Close the ends of a router's gantry beam. The beam is a steel tube, 150 mm deep and 280 mm high, with 5 mm walls and 8 mm outside corner radii; take its end face as datum. It is welded, stress-relieved and painted as a unit.

The tool's cutting force twists the tube with about 120 N m, and its open end should not be free to go out of square. Sawdust must stay out, as cables run inside. They enter through openings elsewhere in the beam, which also let air out during heating. Nothing is mounted on the ends. At the left one, the beam's foot, a 20 mm plate welded flat to the tube's underside, runs 15 mm past the end face, and a sheet cover on the rear wall starts 5 mm short of it; nothing else stands close to them. We need 120 a year.

A flat plate welded all round does both jobs: it keeps dust out and holds the tube's end square, since a plate is very stiff in its own plane. I make it from S235, like a tube that has to be welded and stress-relieved with it.

The outline copies the tube, 150 × 280 mm with 8 mm corners, so nothing stands proud to catch a sleeve or a sling. At the left end the cap is welded on before the foot, and its weld is ground flush underneath and at the rear, so that the foot and the cover lie flat. It is 5 mm thick, the same as the wall, so both sides of the weld heat alike. A thicker plate would only add weight at the end of the beam. It needs no vent, because the cable openings already serve as one. Laser cutting gives the finished piece in one step, with no holes and no wrong way round.

The part in CadQuery (millimetres):

```python
"""Gantry cap."""

import cadquery as cq

BEAM_TUBE = (150, 280, 5)
BEAM_R = 8
BEAM_CAP_T = 5

size = BEAM_TUBE
t = BEAM_CAP_T
radius = BEAM_R

result = (
    cq.Workplane("XY")
    .rect(size[0], size[1])
    .extrude(t)
    .edges("|Z")
    .fillet(radius)
)
```
